A robot's base has an opening in front, and this panel closes it. It also carries a small operating plate. Depths are in mm outward from the panel's seat, heights from the table.

- Opening: 206 wide, from height 36 to 337, corner radii 14 below and 36 above.
- Four M5 screws come from inside the base, 58 to each side of the middle, at heights 80 and 290. They reach up to 11 into the panel.
- Operating plate: 60 x 106 x 3, corners 4, centred at height 242.5, with its face at depth 56. It has M3 screws at ±23 and ±46 from its centre.
- Behind the plate sit a display body of 42 x 55, centred 11.5 above the plate's centre, and a 19 mm hexagon nut 35.5 below it.
- There is no fan: the panel should help the base give off heat to still air.
- Visible, indoors. 500 needed a year.

Still air cools best along upright fins, so the panel has six of them, 5.5 mm thick at the tip. They widen toward the root by 2.5° a side and pull straight forward out of a metal mould. The hollow behind pulls the other way. That makes it a gravity die casting in A356, with a clean skin on the visible side and only holes to drill and tap.

The floor is 5 mm thick and bowed. A raised ridge in the middle brings the operating plate out to its depth, and a 3 mm pocket sets the plate flush. Behind it 5 mm of metal remain for the M3 threads, with windows of 44 x 57 mm and 24 mm for the display and the nut.

At the seat the outline lies 1.5 mm inside the opening all round, and its draft of 1.2° widens this gap forward, so the two castings need no fitting. Four bosses reach back to the seat and take the M5 threads, 12 mm deep.

The model, in CadQuery:

```python
"""Front panel. x points outward, with the panel's seat at x = 58; z is the height above the table."""

import math
import cadquery as cq

PITCH = {3: 0.5, 4: 0.7, 5: 0.8, 6: 1.0, 10: 1.0, 12: 1.0, 20: 1.0}  # ISO 261: coarse up to M6, fine above
DRILL_POINT = 140
DRAFT = 2


def pairs(*spots):
    """Each place and its mirror image across the middle plane."""
    return [(x, side * y, z) for x, y, z in spots for side in (1, -1)]


def slope(degrees):
    return math.tan(math.radians(degrees))


NECK_Z = 380
FRONT_WALL = (49, 56.5)
FRONT_PAD = 58
FRONT_LUG = [(40, 64), (100, 64), (104, 72), (136, 74), (136, 109), (40, 117)]
FRONT_MOUTH = (103, 36, 337, 14, 36)  # half width, bottom, top, corner radii below and above
FRONT_AT = pairs((FRONT_PAD, 58, 80), (FRONT_PAD, 58, 290))
FRONT_GAP, PANEL_WALL, FRONT_SWEEP = 1.5, 5, 0.002
FRONT_FLOOR = [(25, 93), (145, 90), (240, 95), (300, 102), (345, 109)]  # height, x in the middle
FRONT_FINS = [(53, 129), (73, 123), (92, 115)]  # y, x of the knee
FIN_LINE = [(30, -33), (250, -2), (262, -0.8), (272, -1), (284, -4), (342, -29)]  # height, x from the knee
FIN_TIP = 5.5
BEZEL_X, BEZEL_Z, BEZEL = 114, 242.5, (60, 106, 3, 4)  # width, height, thickness, corner radius
RIDGE = [(30, 97), (60, 96), (120, 106), (184, BEZEL_X), (301, BEZEL_X), (322, 108), (342, 109)]
RIDGE_HALF = (33, 41)
BEZEL_AT = [(BEZEL_X - BEZEL[2], side * 23, BEZEL_Z + end * 46) for side in (1, -1) for end in (1, -1)]
SCREEN_UP = 11.5
BUTTON_UP = -35.5
BEZEL_SCREWS = (3, 6)  # diameter, depth
SCREEN_WINDOW, BUTTON_WINDOW = (44, 57, 4), 24
FRONT_SCREWS = (5, 12)


def mouth(x0, x1, grow0, grow1):
    """The panel's outline, drawn out from x0 to x1 while its growth changes."""
    half, bottom, top, low_round, top_round = FRONT_MOUTH

    def outline(grow):
        return (
            cq.Sketch()
            .rect(2 * (half + grow), top - bottom + 2 * grow)
            .vertices("<Y").fillet(low_round + grow)
            .reset()
            .vertices(">Y").fillet(top_round + grow)
            .reset()
        )

    return (
        cq.Workplane("YZ", origin=(x0, 0, (bottom + top) / 2))
        .placeSketch(outline(grow0), outline(grow1).moved(cq.Location((0, 0, x1 - x0))))
        .loft(ruled=True)
    )


def boss_x(d, x0, x1, y, z):
    """A drafted round boss or pocket from x0 back to x1, where it has its diameter."""
    foot = d / 2 + (x0 - x1) * slope(DRAFT)
    return cq.Workplane(obj=cq.Solid.makeCone(foot, d / 2, x0 - x1, cq.Vector(x0, y, z), cq.Vector(-1, 0, 0)))


def pocket_x(w, h, r, z, x0, x1):
    """A drafted pocket from its mouth at x0 to its floor at x1, where it has these sizes."""
    grow = abs(x1 - x0) * slope(DRAFT)
    near = cq.Sketch().rect(w + 2 * grow, h + 2 * grow).vertices().fillet(r + grow).reset()
    far = cq.Sketch().rect(w, h).vertices().fillet(r).reset()
    return (
        cq.Workplane("YZ", origin=(x0, 0, z))
        .placeSketch(near, far.moved(cq.Location((0, 0, x1 - x0))))
        .loft(ruled=True)
    )


def front_floor(behind=0):
    """All that lies behind the front panel's bowed floor."""
    half, wires = FRONT_MOUTH[0] + 2, []
    for z, x in FRONT_FLOOR:
        side = x - behind - FRONT_SWEEP * half ** 2
        wires.append(
            cq.Workplane("XY", origin=(0, 0, z))
            .moveTo(side, half)
            .threePointArc((x - behind, 0), (side, -half))
            .lineTo(FRONT_WALL[0], -half)
            .lineTo(FRONT_WALL[0], half)
            .close()
            .val()
        )
    return cq.Workplane(obj=cq.Solid.makeLoft(wires))


def front_fin(y, knee):
    wires, r = [], FIN_TIP / 2
    for z, back in FIN_LINE:
        tip = knee + back
        root = r + (tip - FRONT_WALL[0]) * slope(DRAFT + 0.5)
        wires.append(
            cq.Workplane("XY", origin=(0, 0, z))
            .moveTo(tip - r, y + r)
            .threePointArc((tip - 0.3, y), (tip - r, y - r))
            .lineTo(FRONT_WALL[0], y - root)
            .lineTo(FRONT_WALL[0], y + root)
            .close()
            .val()
        )
    return cq.Workplane(obj=cq.Solid.makeLoft(wires, True))


def front_ridge(behind=0, inside=0):
    """The raised middle of the front panel, which carries the display."""
    corners = [(FRONT_WALL[0], RIDGE[0][0]), *((x - behind, z) for z, x in RIDGE), (FRONT_WALL[0], RIDGE[-1][0])]
    profile = cq.Sketch().polygon([*corners, corners[0]])
    for (x, z), radius in zip(corners, [0, 0, 120, 400, 20, 12, 12, 0, 0]):
        if radius:
            profile = profile.reset().vertices(cq.selectors.NearestToPointSelector((x, z, 0))).fillet(radius)
    profile = profile.reset()

    top, root = (half - inside for half in RIDGE_HALF)
    plan = (
        cq.Workplane("XY")
        .polyline([
            (FRONT_WALL[0], root + 2), (90, root), (BEZEL_X + 1, top),
            (BEZEL_X + 1, -top), (90, -root), (FRONT_WALL[0], -root - 2),
        ])
        .close()
        .extrude(NECK_Z)
    )
    return cq.Workplane("XZ").placeSketch(profile).extrude(RIDGE_HALF[1] + 2, both=True).intersect(plan)


back, front = FRONT_PAD, FRONT_LUG[3][0]
lean = (front - back) * slope(1.2)

# The front panel's hollow
room = front_floor(PANEL_WALL).union(front_ridge(PANEL_WALL + 3, PANEL_WALL))
room = room.intersect(mouth(back - 1, front, -FRONT_GAP - 4, -FRONT_GAP - 4 - 2 * lean))
for _, y, z in FRONT_AT:
    room = room.cut(boss_x(12, 120, back - 2, y, z))

# The front panel's outer body
raised = front_ridge()
for y, knee in FRONT_FINS:
    for side in (1, -1):
        raised = raised.add(front_fin(side * y, knee))
body = front_floor().union(raised)
body = body.intersect(mouth(back, front, -FRONT_GAP, -FRONT_GAP - lean))

seat, inside = BEZEL_X - BEZEL[2], BEZEL_X - BEZEL[2] - PANEL_WALL - 1
body = (
    body
    .cut(pocket_x(BEZEL[0] + 0.6, BEZEL[1] + 0.6, BEZEL[3] + 0.3, BEZEL_Z, BEZEL_X + 1, seat))
    .cut(pocket_x(*SCREEN_WINDOW, BEZEL_Z + SCREEN_UP, seat, inside))
    .cut(boss_x(BUTTON_WINDOW, seat, inside, 0, BEZEL_Z + BUTTON_UP))
    .cut(room)
)

# Through holes for the bezel's screws
d, depth = BEZEL_SCREWS
bezel_hole = cq.Workplane("YZ").circle(d / 2).extrude(-depth)
for spot in BEZEL_AT:
    body = body.cut(bezel_hole.translate(spot))

# Blind tapped holes in the seat: the thread, then the core drill and its point
d, depth = FRONT_SCREWS
core = round(d - PITCH[d], 1) / 2
end = depth + 3 * PITCH[d]
front_hole = (
    cq.Workplane("XY")
    .polyline([
        (0, 0), (0, d / 2), (depth, d / 2), (depth, core), (end, core),
        (end + core / slope(DRILL_POINT / 2), 0),
    ])
    .close()
    .revolve(360, (0, 0, 0), (1, 0, 0))
)
for spot in FRONT_AT:
    body = body.cut(front_hole.translate(spot))

result = body
```
